- Job: close the back of the slot through which a floor robot's laser scanner looks out, and prop the shelf above it.
- Datum: floor under the drive axle; x forward, y left, z up, in mm.
- Below: 4 mm steel chassis plate, top at z 183. Above: 3 mm steel shelf, underside at z 256; its rear edge is at x 243, where it turns up.
- Scanner: axis at x 388, y 0; its body starts at x 358 and its foot is 86 wide. It must see at least 125° to each side of straight ahead.
- Behind: two upright motors, 82 across, at x 190, y ±132. The frame's side walls end at x 170, |y| 232 to 262.
- Five leads of 3 to 5 mm pass through near the middle, about z 197.
- Load: 5 kg of electronics and covers on the shelf, 150 N with jolts.
- Splashes of dirty water; 200 a year.

The wall has to get round two motors without blocking the scanner, so it is one strip with two bends. A 90 mm flat stands at x 346, 12 mm behind the scanner's body. From its ends the wings run back to x 174, y ±258, just short of the frame's sides. Seen from the scanner axis, those ends lie at 130°, so the required 125° stays clear, and the motors have over 20 mm of room.

It is 73 mm high and fills the space between plate and shelf, so it can be welded to both and carry the 150 N straight down. Only the last 110 mm or so of each wing lies behind the shelf's rear edge, and is welded to the plate alone. I use 3 mm S235, the shelf's own gauge, which welds well to it and is far stronger than the load asks. Laser cutting and two 39° bends need no tool. A 44 × 16 mm slot with 7 mm corners, in the flat, passes the five leads side by side. A bare steel edge would chafe them as the robot shakes, so after coating, and before the leads go in, rubber edging for 3 mm sheet is pressed on all round the slot. It takes about 108 mm of strip and leaves the leads about 41 × 13 mm. Powder coating after welding protects it from the wet.

The part in CadQuery (millimetres):

```python
"""Scanner wall."""

import math

import cadquery as cq

SHEET = 3
CHASSIS_Z = 183
SHELF_Z = 256
SCANNER_WALL = [(174, 258), (346, 45)]

(x0, y0), (x1, y1) = SCANNER_WALL
slant = math.atan2(y0 - y1, x1 - x0)

# The inner face lies one sheet thickness inside the outer one, with the ends cut square
end_x = x0 - SHEET * math.sin(slant)
end_y = y0 - SHEET * math.cos(slant)
bend_x = x1 - SHEET
bend_y = y1 - SHEET * math.tan((math.pi / 2 - slant) / 2)

wall = (
    cq.Workplane("XY", origin=(0, 0, CHASSIS_Z))
    .polyline([
        (x0, -y0), (x1, -y1), (x1, y1), (x0, y0),
        (end_x, end_y), (bend_x, bend_y), (bend_x, -bend_y), (end_x, -end_y),
    ])
    .close()
    .extrude(SHELF_Z - CHASSIS_Z)
    .edges("|Z and >>X[-2]").fillet(SHEET)
    .edges("|Z and >X").fillet(2 * SHEET)
)

# for the leads; gets rubber edging after coating
opening = (
    cq.Workplane("YZ", origin=(x1 - SHEET, 0, CHASSIS_Z + 14))
    .rect(44, 16)
    .extrude(SHEET)
    .edges("|X").fillet(7)
)

result = wall.cut(opening)
```
